Where a steel box arm ends, a round tube slides into it and carries on. The open end must be closed and the tube held there.

- Box: 80 × 80 mm outside, 4 wall, outer corners 8 radius. Its end is cut at 55° from square, underside longest.
- Tube: 70 mm outside. It runs parallel to the box, its axis 1 mm above the box's, and reaches 200 mm inside, where its end bears on the box's roof.
- About 1.2 kN hangs from the tube, 480 mm beyond the cut.
- Both neighbours are S355 and are welded to this piece.
- The joint is in plain view, is painted, and must keep dust and wash water out.
- 40 a year.

The tube works as a lever. Its load makes 1.2 kN × 0.48 m = 0.58 kNm at the mouth, so the inner end presses up with 2.9 kN and the mouth must hold it up with 4.1 kN. A plate in the plane of the cut, welded all round to both box and tube, carries that and seals the joint.

I use 4 mm S355, the same thickness as the box wall, so both heat evenly in welding. The outline follows the slanted cut: 142 × 80 with 8 mm corners.

The tube passes through at a slant, so the hole is an oval of 128 × 70.4. It is lengthened by the 5.7 mm that the tube shifts within the thickness, which lets a straight laser cut do without bevelling. There is 0.2 mm of play round the tube. The rim left is 4.8 mm at the sides and at least 6 at the ends, enough for the two seams.

The model, in build123d:

```python
"""Mouth plate. It closes the mitre, and is welded all round to the box and to the tube, which passes aslant through its oval.

It is drawn lying flat: the face at z = 0 goes against the cut end of the box, the origin is on the box's axis, and +x runs down the slant to the long underside.
"""

import math
from build123d import *

CAP_T = 4
BOX = 80
BOX_WALL = 4
BOX_R = 8
BOX_MITRE = 55
TUBE_D = 70
TUBE_RISE = (BOX - TUBE_D) / 2 - BOX_WALL  # the tube slides in with 2 to spare; its end lies against the roof of the box, where the load presses it


def sin(angle):
    return math.sin(math.radians(angle))


def cos(angle):
    return math.cos(math.radians(angle))


def tan(angle):
    return math.tan(math.radians(angle))


shift, r = CAP_T * tan(BOX_MITRE), TUBE_D / 2 + 0.2  # so far the tube moves along the plate on its way through
with BuildPart() as plate:
    with BuildSketch():
        with Locations((shift / 4, 0)):
            RectangleRounded(BOX / cos(BOX_MITRE) + shift / 2, BOX, BOX_R)
        with BuildLine():
            for middle, first in ((shift, -90), (0, 90)):
                half = [(middle + (r * cos(turn) - TUBE_RISE) / cos(BOX_MITRE), r * sin(turn)) for turn in range(first, first + 181, 15)]
                for k in range(0, len(half) - 1, 2):
                    ThreePointArc(*half[k:k + 3])
                Line(half[-1], Vector(half[-1]) + (shift - 2 * middle, 0))
        make_face(mode=Mode.SUBTRACT)
    extrude(amount=CAP_T)

result = plate.part
```
